A thin steel flag on a moving table runs through slotted light switches. It must stand off the table's side by a fixed distance, and this piece fills the gap.
- Gap between table and flag: 4 mm.
- Two M4 × 12 screws, 11 mm apart on a horizontal line, pass through flag and spacer into threads 7.5 mm deep in the table.
- The table's flat side begins 8 mm below the screw line and runs on well above it.
- The flag is 2 mm thick, weighs about 30 g and sees 5 m/s² in normal work.
- Indoors, dry; 500 a year.

The gap equals a stock sheet thickness, so a laser-cut piece of 4 mm 5052 does the job with no machining on its faces. Two loose bushes would also fill the gap, but one piece is easier to hold while the screws go in and gives the flag a broad seat.

It measures 24 × 14 mm. The height puts its lower edge 7 mm below the screws, 1 mm inside the table's flat side. The width leaves 6.5 mm from each screw's centre to the end.

The holes are 4.5 mm, plain clearance for M4. With 2 mm of flag and 4 mm of spacer, the screw still has 6 mm in the table. Corners are rounded to 1 mm, and the piece is tumbled and anodised.

The model, in CadQuery:

```python
"""Flag spacer."""

import cadquery as cq

CLEAR = {3: 3.4, 4: 4.5, 5: 5.5, 6: 6.6}
CARRIAGE_W = 140
SENSOR_Y = -75
FLAG_T = 2
FLAG_R = 1
SPACER_L, SPACER_H, SPACER_T = 24, 14, -SENSOR_Y - FLAG_T / 2 - CARRIAGE_W / 2
FLAG_HOLE_XS = (-5.5, 5.5)

spacer = (
    cq.Workplane("XY")
    .rect(SPACER_L, SPACER_H)
    .extrude(SPACER_T)
    .edges("|Z")
    .fillet(FLAG_R)
    .faces(">Z")
    .workplane(origin=(0, 0, 0))
    .pushPoints([(x, 0) for x in FLAG_HOLE_XS])
    .hole(CLEAR[4])
)

result = spacer
```
